A pipette's handle has a counter window and a name tag on its front, both lying loose in recesses. One cover has to hold them in and finish the surface. Heights are from the handle's foot, radii from its axis.
- Recess in the handle: 15.7 mm wide, from 1.5 to 61.1 mm, with a round floor of 11.15 mm radius.
- The handle around it grows from 12.2 mm radius at the foot to 12.9 mm at 86 mm; the cover lies flush.
- Window: 8.6 × 30.6 mm from 24.9 mm. Leave 6.8 × 28.8 mm clear from 25.8 mm.
- Tag: 10 × 19 mm from 2.4 mm, curved to the floor. Cover every edge.
- The handle is PP-GF30, with two 1.5 mm holes through to its bore, on the centre line at 23.1 and 58.3 mm, their mouths 1.8 mm wide and 0.4 mm deep.
- Nothing may enter the handle's bore, 9.32 mm from the axis at the lower hole.
- Permanent; wiped daily with 70% ethanol; 20,000 a year.

The cover stays on for good and the handle is polypropylene, so I mould it in PP and weld it on with ultrasound. Like plastics melt together, and no glue or screw shows.

It is a curved frame, 15.5 × 59.4 mm. Its back follows the recess floor and its front follows the handle's cone, which makes it about 1.05 mm thick at the foot and 1.55 mm at the top. The display opening matches the required clear field, so the frame covers 0.9 mm of the window all round. The tag's opening is 9 × 18 mm. It holds 0.5 mm of the tag's ends and, because the tag is curved, about 0.3 mm of its sides.

Two pegs of 1.8 mm enter the 1.5 mm holes. The wider mouths centre them, then 0.15 mm a side melts as they are driven in. They reach 1.2 mm below the seat, weld over the last 0.8 mm and end 9.95 mm from the axis, 0.63 mm short of the bore at the lower hole. That leaves the melt room: below the seat a peg takes up 3.1 mm³ and the lower hole holds 3.6 mm³. Pegs that reach 1.8 mm would also stop short of the bore, but they take up 4.6 mm³, so about 1 mm³ would be squeezed into the bore or hold the cover off its seat. The lower peg stands on the 4.9 mm bridge between the openings, the upper one on the bar above the display.

CAD program (CadQuery, mm):

```python
"""Fascia."""

import math

import cadquery as cq

DRAFT = 0.6
FOOT_R = 12.2
SHOULDER_R = 12.9
SHOULDER_Z = 86
HANDLE_H = 104.5
PANE_W, PANE_Z, PANE_H, PANE_R, PANE_PEGS = 15.5, 1.6, 59.4, 11.15, (23.1, 58.3)
DISPLAY = 6.8, 25.8, 28.8  # width, sill, height
TAG_W = 10
TAG_Z = 2.4
TAG_H = 19
PEG_R = 0.9


def handle_outside():
    return (
        cq.Workplane("XZ")
        .polyline([(0, 0), (FOOT_R, 0), (SHOULDER_R, SHOULDER_Z), (0, SHOULDER_Z)])
        .close()
        .revolve(360, (0, 0, 0), (0, 1, 0))
    )


def pane():
    """The fascia's field on the front of the handle."""
    return (
        cq.Workplane("XY", origin=(0, -PANE_R, PANE_Z))
        .box(PANE_W, 8, PANE_H, centered=(True, True, False))
        .cut(cq.Workplane("XY").circle(PANE_R).extrude(HANDLE_H))
    )


def fascia_pegs(r, reach):
    return (
        cq.Workplane("XZ", origin=(0, -(PANE_R + 0.3), 0))  # shear joints for ultrasonic welding
        .pushPoints([(0, z) for z in PANE_PEGS])
        .circle(r)
        .extrude(-reach)
    )


def opening(width, z, high, margin=0):
    """An upright oblong through the front of the handle."""
    w, h = width + 2 * margin, high + 2 * margin
    flare = 2 * 6 * math.tan(math.radians(DRAFT))
    return (
        cq.Workplane("XZ", origin=(0, -8, z + high / 2))
        .rect(w, h)
        .workplane(offset=6)
        .rect(w + flare, h + flare)
        .loft(ruled=True)
    )


fascia = (
    pane()
    .intersect(handle_outside())
    .cut(opening(*DISPLAY))
    .cut(opening(TAG_W, TAG_Z, TAG_H, -0.5))
    .union(fascia_pegs(PEG_R, 1.5))  # 1.2 below the seat, so that the melt stays out of the bore
)

result = fascia
```
